Slurry leaves a food grinder through a port in its cast housing, and this part takes it on to a 38 mm bore drain hose held by a worm clamp. The port's bore is 31 mm, and distances out are from its face. A rubber gasket, 40 mm outside, 32.5 mm inside and 2 mm thick, must be squeezed to 1.6 mm. Two 8 mm screw bosses stand 27 mm to each side and end 4.1 mm out; a flat plate screwed down on them, with a 40.4 mm hole for the pipe, holds the part. The machine's cover lies 24 mm out, with a 42 mm wide opening, and the hose needs 28 mm of grip outside it. A blocked drain gives 0.2 bar. Make 30,000 a year.

Polypropylene stands up to grease and detergent and moulds cheaply, so flange and spigot are one moulding.

The flange is 50 mm across and 2.5 mm thick. With the gasket at 1.6 mm, that fills the 4.1 mm under the plate exactly. Two notches fit round the screw bosses and stop the pipe turning. A 1.2 mm lip centres the gasket and stays 0.4 mm short of the port's face.

The pipe ends 57 mm from its sealing face. The cover and the hose's grip need 24 + 28 = 52 mm from the port, so the hose clamp stays outside. The spigot tapers from 39.4 to 38.2 mm, which lets it draw from an unsplit cavity: no seam runs under the hose. It has no bead, so the clamp alone holds the hose, against 0.02 MPa x 1,134 mm² = 23 N. The bore is over 32 mm throughout, so it is nowhere narrower than the port.

The model, in OpenSCAD:

```openscad
// Tailpipe. z = 0 is its sealing face, 1.6 mm out from the port's face; +z points outward.

$fn = 96;

DRAFT = 1;
SLOPE = tan(DRAFT);
WALL = 2.4;  // nominal: the spigot's wall thins from 3.5 at the flange to 1.6 at its tip
OUTLET_FACE = 42;
OUTLET_SCREW_X = 27;
// plain ends, as on 1 1/2 in drain tube, for clamped 38 mm hose
PIPE_D = 38.2;
PIPE_L = 57;
PIPE_NOSE = 4;
PIPE_FLANGE_T = 2.5;
CLAMP_R = 25;
seat = OUTLET_FACE / 2 - 0.8;
eps = 0.01;

// The solid of revolution between an open profile and the axis.
module filled(corners) {
    rotate_extrude()
        polygon(concat(
            [[0, corners[0][1]]],
            corners,
            [[0, corners[len(corners) - 1][1]]]
        ));
}

// A hose spigot along +z that ends at z = 0; it draws from an unsplit sleeve, so that no seam runs under the hose.
module spigot(length) {
    filled([
        [PIPE_D / 2 + length * SLOPE * 0.6, -length],
        [PIPE_D / 2, -PIPE_NOSE],
        [PIPE_D / 2 - 0.4, 0]
    ]);
}

module spigot_bore(length) {
    r_root = PIPE_D / 2 - WALL - length * SLOPE * 0.55;
    r_tip = PIPE_D / 2 - WALL + 0.4;
    filled([
        [r_root, -length - eps],
        [r_root, -length],
        [r_tip, 0],
        [r_tip, eps]
    ]);
}

module flange() {
    difference() {
        cylinder(r = CLAMP_R, h = PIPE_FLANGE_T);
        for (x = [-OUTLET_SCREW_X, OUTLET_SCREW_X])
            translate([x, 0, -eps])
                cylinder(r = 4.3, h = PIPE_FLANGE_T + 2 * eps);  // keyed between the screw bosses
    }
}

// centres the gasket
module rim() {
    rotate_extrude()
        polygon([
            [seat, eps],
            [seat, 0],
            [seat + 0.1, -1.2],
            [seat + 1.5, -1.2],
            [seat + 1.6, 0],
            [seat + 1.6, eps]
        ]);
}

difference() {
    union() {
        flange();
        rim();
        translate([0, 0, PIPE_L]) spigot(PIPE_L);
    }
    translate([0, 0, PIPE_L]) spigot_bore(PIPE_L);
}
```
